The fixed half of a 3 kW outrunner that drives a propeller directly. Heights are from its mounting face.

- Mounting plate: 68 mm across, 4 mm thick, with four 4.5 mm holes on a 54 mm circle, at 60°, 120°, 240° and 300° from the arm's length. M4 × 12 screws come from behind.
- Bearings: two 6001 (12 × 28 × 8), outer faces at 7 and 39 mm. The lower one is fixed by a DIN 472 circlip and bonded; the upper one slides on a 1.4 mm wave washer.
- Stator: 36 mm bore, 24 mm long, bonded on from 11.5 mm up. Its coils stand out 2.5 mm at each end.
- Turning magnet ring: 100 mm outside, 95 mm inside, lower edge at 9 mm.
- Three 5.5 mm leads leave toward the mounting side, and cooling air must pass.
- Load: 186 N along the axis, either way; 8.3 N m.
- 32 a year.

Both bearing seats and the stator's seat must run true to each other, so I turn the base from 6061-T6 bar. The alloy also carries the stator's heat to the flange.

The tube has 28.02 mm seats with a 23 mm shoulder between them, and a 35.96 mm outside for the stator. That leaves a 4 mm wall and a thin glue film. Peak torque shears the film at only about 0.17 MPa.

The flange is 8 mm thick, exactly the thread that an M4 × 12 leaves beyond the plate. Its top stays 1 mm below the magnet ring. A step lifts the stator to 11.5 mm, which keeps the coils 1 mm off the flange as well.

Eight milled windows, 13 mm wide, lie outside the mounting plate's edge. They let air through, and the leads leave by one of them. The flange is bevelled from 100 mm down to a 72 mm foot.

The model, in OpenSCAD:

```openscad
// Motor base.

$fn = 96;

MOTOR_D = 100;
FOOT_PCD = 54;
FOOT_ANGLES = [60, 120, 240, 300];  // four M4, clear of the arm's sides
FLANGE_T = 8;
FLANGE_BEVEL = 5;
FOOT_D = 72;
LEAD_IN = 0.5;
WINDOWS = 8;
WINDOW_PCD = 81;
WINDOW_W = 13;
WINDOW_ARC = 14;
BEARING_OD = 28;
BEARING_W = 8;
SPACER_L = 16;
WAVE_H = 1.4;
SHOULDER_D = 23;
BEARING_Z = 7;
CLIP_GROOVE = 29.4;
CLIP_SLOT = 1.3;
BASE_H = BEARING_Z + 2 * BEARING_W + SPACER_L;
STATOR_BORE = 36;
STACK_Z = 11.5;
GLUE_GAP = 0.04;
SEAT_PLAY = 0.02;  // both seats are G7: the locating bearing is bonded with retaining compound for 180 C, the other slides
eps = 0.01;

function polar(radius, angle) = radius * [cos(angle), sin(angle)];

// A piece of revolution about z, from its (radius, z) outline.
module turned(profile) {
    rotate_extrude($fn = 192) polygon(profile);
}

R_MOTOR = MOTOR_D / 2;
R_SEAT = (BEARING_OD + SEAT_PLAY) / 2;
R_STATOR = (STATOR_BORE - GLUE_GAP) / 2;
EDGE = 0.3;  // broken edges
TOP_BEARING_Z = BASE_H - BEARING_W;
BASE_TUBE_SIDE = [
    [R_STATOR - LEAD_IN, BASE_H], [R_STATOR, BASE_H - LEAD_IN],
    [R_STATOR, STACK_Z], [R_STATOR + 2, STACK_Z], [R_STATOR + 2, FLANGE_T],
    [R_MOTOR - EDGE, FLANGE_T], [R_MOTOR, FLANGE_T - EDGE], [R_MOTOR, FLANGE_BEVEL]
];
BASE_FOOT_SIDE = [[FOOT_D / 2, 0]];
BASE_FOOT_BORE = [
    [R_SEAT + LEAD_IN, 0], [R_SEAT, LEAD_IN],
    [R_SEAT, BEARING_Z + BEARING_W], [SHOULDER_D / 2, BEARING_Z + BEARING_W]
];
BASE_TOP_BORE = [
    [SHOULDER_D / 2, TOP_BEARING_Z - WAVE_H], [R_SEAT, TOP_BEARING_Z - WAVE_H],
    [R_SEAT, BASE_H - LEAD_IN], [R_SEAT + LEAD_IN, BASE_H]
];

// A slot along an arc, with round ends.
module motor_window() {
    r = WINDOW_PCD / 2;
    w = WINDOW_W / 2;
    a = WINDOW_ARC / 2;
    steps = 8;
    cap_steps = 48;
    polygon(concat(
        [for (i = [1 : steps - 1]) polar(r + w, -a + WINDOW_ARC * i / steps)],
        [for (i = [0 : cap_steps]) polar(r, a) + polar(w, a + 180 * i / cap_steps)],
        [for (i = [1 : steps - 1]) polar(r - w, a - WINDOW_ARC * i / steps)],
        [for (i = [0 : cap_steps]) polar(r, -a) + polar(w, 180 - a + 180 * i / cap_steps)]
    ));
}

difference() {
    turned(concat(BASE_TUBE_SIDE, BASE_FOOT_SIDE, BASE_FOOT_BORE, BASE_TOP_BORE));

    translate([0, 0, BEARING_Z - CLIP_SLOT])
        cylinder(d = CLIP_GROOVE, h = CLIP_SLOT);

    // cooling windows; the leads leave through one
    translate([0, 0, -eps])
        linear_extrude(FLANGE_T + 2 * eps)
            for (i = [0 : WINDOWS - 1])
                rotate(i * 360 / WINDOWS) motor_window();

    for (a = FOOT_ANGLES)
        translate(concat(polar(FOOT_PCD / 2, a), [-eps]))
            cylinder(r = 2, h = FLANGE_T + 2 * eps);  // M4
}
```
